Joins the front end of a server slide to a 19 inch rack post. Measure x rearward from the post's back face, y from mid-height and z from the slide's back toward the server.

- The post has three holes at 15.875 mm pitch, the middle one at y 0, in line at z -7.75. M5 or M6 screws are used, with washers up to 12 mm across on the bracket.
- The slide starts at x 32 with its flat back at z 0. It takes four 4 mm rivets at x 42 and 104, y ±12. Its moving parts run out past the post on the server's side of this piece; the nearest, a latch tab, passes at z 2.46.
- With the server drawn out, the post carries 280 N downward through this piece.
- It must stay within one rack unit, 44.45 mm high.
- The room is dry. 100,000 pieces are needed a year.

An angle does the job: a flange against the post and a web along the slide's back. I make it of 2 mm S355 in a progressive die, tumbled and zinc plated. It is 43 mm high and 113 mm long.

The washer decides the bend. It reaches z -1.75. If the web ran straight at the slide's back, its inner face would be at z -2 and the 1.6 mm bend would start at -3.6, under the washer. So the web stands 2 mm nearer the server behind the flange, where the bend starts at -1.6, and joggles back between x 15 and 19, before the slide begins. Its face there, at z 2, leaves 0.46 mm to the passing latch tab, so it can't step further.

The flange holes are 6.6 mm, which passes M6. The outermost leave 2.3 mm of sheet to the flange's edge.

The load acts 73 mm ahead of the rivets' centre: 20 N m over four rivets 33 mm from it is 154 N each, plus 70 N direct. That is light for 4 mm rivets.

The part in OpenSCAD (millimetres):

```openscad
// Front bracket.

$fn = 96;

TOP_Z = 11.8;
RACK_COLUMNS = 465.1;
SERVER_W = 426;
FRONT_T = 2;
BRACKET_R = 1.6;
FLANGE_W = 43;
FLANGE_H = 17;
FLANGE_R = 4;
RACK_PITCH = 15.875;
RACK_HOLE = 6.6;
RACK_HOLE_Z = TOP_Z - (RACK_COLUMNS - SERVER_W) / 2;
FRONT_END = 113;
END_R = 2;
JOGGLE_X = 15;
JOGGLE_RUN = 4;
SIGHT_X = 9;
SIGHT_HOLE = 3.5;
FRONT_RIVETS = [for (x = [42, 104], y = [-12, 12]) [x, y]];
HOLLOW_RIVET = 4;
HOLE_PLAY = 0.1;
eps = 0.01;

m = FRONT_T / 2;
miter = m * tan(atan2(FRONT_T, JOGGLE_RUN) / 2);

// inside and outside of the bends
inner = BRACKET_R;
outer = BRACKET_R + FRONT_T;

// [x, z, corner radius]
section = [
    [0, -FLANGE_H, 0],
    [0, FRONT_T, outer],
    [JOGGLE_X + miter, FRONT_T, outer],
    [JOGGLE_X + JOGGLE_RUN + miter, 0, inner],
    [FRONT_END, 0, 0],
    [FRONT_END, -FRONT_T, 0],
    [JOGGLE_X + JOGGLE_RUN - miter, -FRONT_T, outer],
    [JOGGLE_X - miter, 0, inner],
    [FRONT_T, 0, inner],
    [FRONT_T, -FLANGE_H, 0],
];

function xy(p) = [p[0], p[1]];
function unit(v) = v / norm(v);

// Points of the arc of radius r that rounds corner p between its neighbours a and b.
function arc(a, p, b, r) =
    let (
        u = unit(a - p),
        v = unit(b - p),
        half = acos(u * v) / 2,
        centre = p + unit(u + v) * r / sin(half),
        first = p + u * r / tan(half) - centre,
        start = atan2(first[1], first[0]),
        turn = 180 - 2 * half,
        side = sign(u[1] * v[0] - u[0] * v[1]),
        steps = ceil($fn * turn / 360)
    )
    [for (i = [0 : steps])
        let (angle = start + side * turn * i / steps)
        centre + r * [cos(angle), sin(angle)]];

module rounded_polygon(points) {
    n = len(points);
    polygon([
        for (i = [0 : n - 1])
            let (p = points[i])
            each p[2] == 0
                ? [xy(p)]
                : arc(xy(points[(i + n - 1) % n]), xy(p), xy(points[(i + 1) % n]), p[2])
    ]);
}

module pierce(points, d) {
    for (p = points)
        translate(p)
            cylinder(d = d, h = 100, center = true);
}

// Outline of the sheet from above, with its free end rounded.
module plan() {
    hull() {
        translate([-eps, -FLANGE_W / 2])
            square([FRONT_T, FLANGE_W]);
        for (s = [-1, 1])
            translate([FRONT_END - END_R, s * (FLANGE_W / 2 - END_R)])
                circle(r = END_R);
    }
}

// Outline of the flange from the front, with its lower corners rounded.
module flange() {
    hull() {
        translate([-FLANGE_W / 2, 0])
            square([FLANGE_W, FRONT_T + eps]);
        for (s = [-1, 1])
            translate([s * (FLANGE_W / 2 - FLANGE_R), FLANGE_R - FLANGE_H])
                circle(r = FLANGE_R);
    }
}

// The three holes of the flange at x: EIA-310, 1U.
module rack_holes(x) {
    for (i = [-1 : 1])
        translate([x, i * RACK_PITCH, RACK_HOLE_Z])
            rotate([0, 90, 0])
                cylinder(d = RACK_HOLE, h = 2 * FRONT_T, center = true);
}

module bracket() {
    difference() {
        intersection() {
            rotate([90, 0, 0])
                linear_extrude(height = FLANGE_W, center = true)
                    rounded_polygon(section);
            translate([0, 0, -FLANGE_H - eps])
                linear_extrude(height = FLANGE_H + FRONT_T + 2 * eps)
                    plan();
            translate([-eps, 0, 0])
                rotate([90, 0, 90])
                    linear_extrude(height = FRONT_END + 2 * eps)
                        flange();
        }
        rack_holes(m);
        pierce(FRONT_RIVETS, HOLLOW_RIVET + HOLE_PLAY);
        pierce([[SIGHT_X, 0]], SIGHT_HOLE);
    }
}

bracket();
```
